A tubular boom on a robot carries a camera on a plug-in tip. The tube's end is slit, and a collar must squeeze it shut on the tip's spigot. The collar is to consist of two identical pieces; this is one of them. Each robot has three such collars, two of them on plain tubes of the same size, so 60 pieces are needed a year.

- Tube: 28 mm outside, 25 mm bore, with one 3 mm slit that runs 34 mm in from its end.
- Spigot: 0.03 mm smaller than the bore, 36 mm long. Its shoulder is 34 mm across. The collar must also go on with the tip in place and the tube's other end fixed, so a closed ring can't be slipped on.
- The collar must sit within the slit length.
- Load: a camera and tip of less than 0.5 kg, shaken by walking.
- Fitted and removed with a hex key.

Because the tip's shoulder blocks the way, the collar closes round the tube from both sides. The pieces are cut by laser from 8 mm 6061 plate. The bore is then milled to 28 mm, since a laser edge would touch only in places.

The ring is 5 mm thick and ends in two ears, 7 mm thick. One ear has a plain 4.5 mm hole and the other an M4 thread, both 22 mm from the tube's axis. Turn one piece half round and each plain ear faces a threaded one. One shape therefore makes the whole collar, and no nuts are needed.

Each piece stops 1.5 mm short of the middle, so 3 mm stay open between the ears. The spigot needs the tube to close by only 0.03 mm, so the ears never meet before it grips.

The model, in CadQuery:

```python
"""Collar half. Two make a collar: each has one plain and one tapped ear."""

import cadquery as cq

CLEAR = {2.5: 2.7, 3: 3.4, 4: 4.5, 5: 5.5, 6: 6.6}
PLATE = 8
RAIL_D = 28
CLAMP_R, EAR_W, EAR_END, EAR_SCREW, SLIT = 19, 17, 28, 22, 3


def clamp_screw(way, diameter):
    """A screw hole's cutter, along x through the ear (way: 1 up, -1 down)."""
    return (
        cq.Workplane("YZ", origin=(0, way * EAR_SCREW, PLATE / 2))
        .circle(diameter / 2)
        .extrude(EAR_W)
    )


ears = (
    cq.Workplane("XY")
    .rect(EAR_W, 2 * EAR_END)
    .extrude(PLATE)
    .edges("|Z")
    .fillet(2)
)
side = cq.Workplane("XY", origin=(SLIT / 2, 0, 0)).box(
    2 * CLAMP_R, 3 * EAR_END, PLATE, centered=(False, True, False)
)

half = (
    cq.Workplane("XY")
    .circle(CLAMP_R)
    .extrude(PLATE)
    .union(ears)
    .cut(cq.Workplane("XY").circle(RAIL_D / 2).extrude(PLATE))
    .intersect(side)
)
for way, diameter in ((1, CLEAR[4]), (-1, 4)):
    half = half.cut(clamp_screw(way, diameter))

result = half
```
